Front wall of a humanoid robot's chest frame. It squares up the frame and carries electronics and covers. Datum: waist joint's centre, z up; the frame's front edges lie at y = -37.

M3 threads and 3 mm pins in those edges:
- deck: threads x ±30, ±64, pins ±18, z 129
- neck plate: threads x 0, ±52, pins ±26, z 277
- shoulder plates: lines through (±121.9, 220.8), tops leaning 10° inward; threads 19 and 30 mm each way, pins 12.5 mm

To be carried on M3 screws (x, z):
- computers in front: ±36 at 142, 196, 218, 254
- power board behind: ±48 at 150, 248
- sensor carrier in front: ±56 at 142, 204
- front covers: (±64, 62), (±84, 140), (±72, 268)

Further:
- Leads pass from back to front at the middle and on both sides.
- Below z = 115, |x| < 50 stays free for the waist's rod.
- Each shoulder puts 850 N vertically into this wall.
- 150 a year.

All the joints lie in one plane, and the shoulders load the wall along that plane. A flat 4 mm plate of 6061-T6 does the job, once it has two more pins at the deck. It is cut by laser, and its holes are then drilled in a jig. The first hole of each pair for pins is reamed to 3.03 mm, so that the pins fit closely.

Each shoulder edge has four screws, so 850 N comes to about 210 N a screw. An M3 at 3 kN holds 360 N by friction at 0.12, and the pins set the position.

Only the deck passes these loads on to the waist. When both shoulders push the same way, its four screws take 1700 N, or 425 N each, and friction holds only 1440 N of that. The wall then slips by up to 0.03 mm, until the deck's close-fitting pin bears the other 260 N. That presses on the 4 mm plate with 22 MPa, which 6061-T6 bears easily.

One shoulder alone is worse. It pushes 122 mm from the middle and so turns the wall with 104 N m, while the deck's screws hold only 68 N m by friction. Two shoulders that push opposite ways make it 207 N m. The wall as drawn then rocks in the play of its screws and of the second pin, which loosens the screws in time. It needs two more holes at (±66, 118), for 5 mm pins in two lugs that the deck must get under its front edge. Wall and lugs are reamed together for a close fit. Each of these pins bears 1570 N at most, even without friction, and presses on the plate with 79 MPa.

The outline follows the leaning shoulder plates. Below the deck only two legs, 20 mm wide at their ends, go on down to z = 54, where they reach the lowest cover screws. Between them the edge stays at z = 118, clear of the rod.

One window of 48 × 106 mm in the middle and two of 42 × 86 mm at the sides let the leads through. They also take out about 130 g. The strips between them are 40 mm wide and hold the computer, board and sensor screws. The board and the sensor carrier screw into threads in the plate itself; the computers and covers get clearance holes.

The part in CadQuery (millimetres):

```python
"""Front bulkhead."""

import math
import cadquery as cq

SHOULDER_X, SHOULDER_Z, SHOULDER_TILT = 180, 231, 10
DOWEL, DOWEL_PLAY, CLOCKING_PLAY = 3, 0.03, 0.2  # ISO 2338; of two dowels the first locates and the second only clocks
CLEARANCE = 3.4  # M3
BOARD_TAP = 3
SHOULDER_FACE = 55
MOUNT_PLATE = 6  # thickness of the frame plate that the nose sits in
DECK_Z = 126
DECK = 6
CAGE_Y = 37
BULKHEAD = 4
NECK_Z = 274
SHOULDER_PLATE = 36


def shoulder_seat(u, depth):
    """The (x, z) of a point on the tilted shoulder seat: u along it, depth outward."""
    tilt = math.radians(SHOULDER_TILT)
    out = depth - SHOULDER_FACE
    return (
        SHOULDER_X + out * math.cos(tilt) - u * math.sin(tilt),
        SHOULDER_Z + out * math.sin(tilt) + u * math.cos(tilt),
    )


SHOULDER_EDGE = [shoulder_seat(u, -1 - MOUNT_PLATE / 2) for u in (-30, -19, 19, 30)]
CAGE_POINTS = [
    *((x, DECK_Z + DECK / 2) for x in (-64, -30, 30, 64)),
    *((x, NECK_Z + DECK / 2) for x in (-52, 0, 52)),
    *((s * x, z) for s in (1, -1) for x, z in SHOULDER_EDGE),
]
SHOULDER_DOWELS = [shoulder_seat(u, -1 - MOUNT_PLATE / 2) for u in (-12.5, 12.5)]
# pairs of a locating and a clocking dowel
DOWELS = [
    *(((-x, z + DECK / 2), (x, z + DECK / 2)) for x, z in ((18, DECK_Z), (26, NECK_Z))),
    *([(s * x, z) for x, z in SHOULDER_DOWELS] for s in (1, -1)),
]
COVER_POINTS = [(s * x, z) for s in (1, -1) for x, z in ((64, 62), (84, 140), (72, 268))]
COMPUTER, AI_MODULE, POWER_BOARD = (134, 204), (210, 262), (52, 146, 252)  # bottom, top; the power board's half width first
COMPUTER_POINTS = [(s * 36, z) for low, high in (COMPUTER, AI_MODULE) for s in (1, -1) for z in (low + 8, high - 8)]
POWER_POINTS = [(s * (POWER_BOARD[0] - 4), z) for s in (1, -1) for z in (POWER_BOARD[1] + 4, POWER_BOARD[2] - 4)]
CARRIER_POINTS = [(s * 56, z) for s in (1, -1) for z in (142, 204)]


def front():
    """Sketches in (x, z) on the bulkhead's inner face, raised along -y."""
    return cq.Workplane("XZ", origin=(0, -CAGE_Y, 0))


# corners (x, z, fillet radius) of the +x half
corners = [
    (54, 118, 8),
    (54, 54, 4),
    (74, 54, 4),
    (80, 120, 20),
    (114, 168, 10),
    (*shoulder_seat(-SHOULDER_PLATE, -13), 4.5),
    (*shoulder_seat(-SHOULDER_PLATE, -0.3), 2),
    (*shoulder_seat(SHOULDER_PLATE, -0.3), 2),
    (*shoulder_seat(SHOULDER_PLATE, -13), 4.5),
    (92, 272, 10),
    (62, NECK_Z + DECK - 0.2, 10),
]
profile = [(0, corners[0][1]), *((x, z) for x, z, _ in corners), (0, corners[-1][1])]

part = front().polyline(profile).close().extrude(BULKHEAD)
for x, z, r in corners:
    part = part.edges(cq.selectors.NearestToPointSelector((x, -CAGE_Y - BULKHEAD / 2, z))).fillet(r)
part = part.mirror("YZ", union=True)

side_windows = front().pushPoints([(-85, 207), (85, 207)]).rect(42, 86).extrude(BULKHEAD).edges("|Y").fillet(10)
middle_window = front().pushPoints([(0, 201)]).rect(48, 106).extrude(BULKHEAD).edges("|Y").fillet(8)
part = part.cut(side_windows).cut(middle_window)

screw_holes = front().pushPoints(CAGE_POINTS + COVER_POINTS + COMPUTER_POINTS).circle(CLEARANCE / 2).extrude(BULKHEAD)
tapped_holes = front().pushPoints(POWER_POINTS + CARRIER_POINTS).circle(BOARD_TAP / 2).extrude(BULKHEAD)
locating_holes = front().pushPoints([pair[0] for pair in DOWELS]).circle((DOWEL + DOWEL_PLAY) / 2).extrude(BULKHEAD)
clocking_holes = front().pushPoints([pair[1] for pair in DOWELS]).circle((DOWEL + CLOCKING_PLAY) / 2).extrude(BULKHEAD)

result = part.cut(screw_holes).cut(tapped_holes).cut(locating_holes).cut(clocking_holes)
```
